Please design the rear wing of a small flying toy car. It is there for looks, but it will be knocked in crashes and in the post, so it must not snap off easily. Every gram costs flight time.

Datum: x toward the tail from the middle of the rotors, y from the centre line, z from the floor.

- The upper shell offers two round seats, 5.1 across, at x 51.3, y ±7.8, z 24.9. Each has a 1.1 pilot hole through 3.3 of plastic, open from above.
- A slot 4.4 wide runs aft from each seat through the shell's tail, which ends near x 55 at the wing's height.
- Rotor blades sweep above, no lower than z 38.
- Behind x 72 the wing would lengthen the packed car.

Quantity: 100,000 a year.

A thin wing on two short legs must take knocks without snapping, and still be stiff enough to keep its shape. ABS is both tough and stiff, so I choose it, injection moulded. The plate is about 1 mm thick and rises aft at about 20 degrees.

The mould parts on the wing's sloping middle plane. The end plates are therefore thickest on that plane, 2.1 mm, and thin toward their upper and lower edges, so they release both ways without slides. They bring the span to 32 mm and top out at z 33.1, about 5 mm under the blades.

Four slots, 1.9 x 5.5 mm, leave 1 mm bars between them. The flap behind them starts 0.5 mm higher, which thickens the strip that the slots weaken.

Each leg is 4 mm wide, to lie in the shell's slot, and ends in a round 4.8 mm foot. A 1.4 x 4 screw from above clamps 1 mm of foot and leaves 3 mm of thread in the shell. The plates end at x 69.7, so the packed length doesn't grow.

CAD program (CadQuery, mm):

```python
"""Wing."""

import cadquery as cq

SMALL_CLEAR = 1.6
SMALL_HEAD = 3.0
WING_Z, WING_X, WING_RISE, WING_T = 27, 55, 0.36, 1.1  # its middle plane passes through (WING_X, WING_Z)
WING_PLAN = [(56.4, 0), (56.4, 9.5), (55, 14.4), (68.8, 14.4), (68.8, 0)]
WING_PLATE = [(54, 26.6), (55.2, 30.2), (61.5, 33.1), (69.4, 33.1), (69.7, 32.3), (66.4, 29), (66, 24.6), (54.4, 25.9)]
WING_SLOT_X, WING_SLOT_W, WING_SLOT_L, WING_SLOT_PITCH = 63.2, 1.9, 5.5, 6.5
FLAP_RISE = 0.5  # the flap behind the slots starts higher than the wing ends
WING_FOOT, WING_FOOT_D, WING_SEAT, WING_FOOT_H = (51.3, 7.8), 4.8, 24.9, 2.6


def both_sides(half):
    """A closed outline in plan from its half at +y."""
    return [*half, *[(x, -y) for x, y in reversed(half) if y]]


def wing_height(x):
    return WING_Z + WING_RISE * (x - WING_X)


WING_FEET = [(WING_FOOT[0], side * WING_FOOT[1]) for side in (-1, 1)]


def make_wing():
    x, y = WING_FOOT
    blade = (
        cq.Workplane("XZ")
        .polyline([(at, wing_height(at) + side * WING_T / 2) for at, side in ((50, -1), (72, -1), (72, 1), (50, 1))])
        .close()
        .extrude(20, both=True)
    )
    front, rear = WING_SLOT_X + WING_SLOT_W / 2, WING_PLAN[-1][0]
    flap = (
        cq.Workplane("XZ")
        .polyline([
            (front, wing_height(front)),
            (rear, wing_height(rear)),
            (rear, wing_height(rear) + WING_T / 2),
            (front, wing_height(front) + WING_T / 2 + FLAP_RISE),
        ])
        .close()
        .extrude(20, both=True)
    )
    plan = cq.Workplane("XY", origin=(0, 0, 20)).polyline(both_sides(WING_PLAN)).close().extrude(20)
    slots = (
        cq.Workplane("XY", origin=(WING_SLOT_X, 0, 20))
        .rarray(1, WING_SLOT_PITCH, 1, 4)
        .rect(WING_SLOT_W, WING_SLOT_L)
        .extrude(20)
    )
    wing = blade.union(flap).intersect(plan).cut(slots)

    for side in (-1, 1):
        # end plate: thickest on the wing's plane, drafted up and down
        edge = [(13.9, 0), (14.7, 4), (15.6, 4), (16, 0), (15.2, -7), (14.3, -7)]
        outline = cq.Wire.makePolygon([cq.Vector(50, side * u, wing_height(50) + v) for u, v in edge], close=True)
        lens = cq.Solid.extrudeLinear(outline, [], cq.Vector(22, 0, 22 * WING_RISE))
        plate = cq.Workplane("XZ").polyline(WING_PLATE).close().extrude(20, both=True)
        wing = wing.union(plate.intersect(cq.Workplane(obj=lens)))
        # leg and foot
        leg = (
            cq.Workplane("XZ", origin=(0, side * y, 0))
            .polyline([
                (x, WING_SEAT),
                (x + 4, WING_SEAT),
                (x + 10.5, wing_height(x + 10.5) - 0.9),
                (x + 10.5, wing_height(x + 10.5)),
                (x + 8, wing_height(x + 8) + 0.3),
                (x, WING_SEAT + WING_FOOT_H - 0.4),
            ])
            .close()
            .extrude(2, both=True)
        )
        wing = wing.union(leg)

    feet = (
        cq.Workplane("XY", origin=(0, 0, WING_SEAT))
        .pushPoints(WING_FEET)
        .circle(WING_FOOT_D / 2)
        .extrude(WING_FOOT_H)
    )
    return (
        wing.union(feet)
        .copyWorkplane(cq.Workplane("XY", origin=(0, 0, WING_SEAT + WING_FOOT_H + 1)))
        .pushPoints(WING_FEET)
        .cboreHole(SMALL_CLEAR, SMALL_HEAD, WING_FOOT_H)
    )


result = make_wing()
```
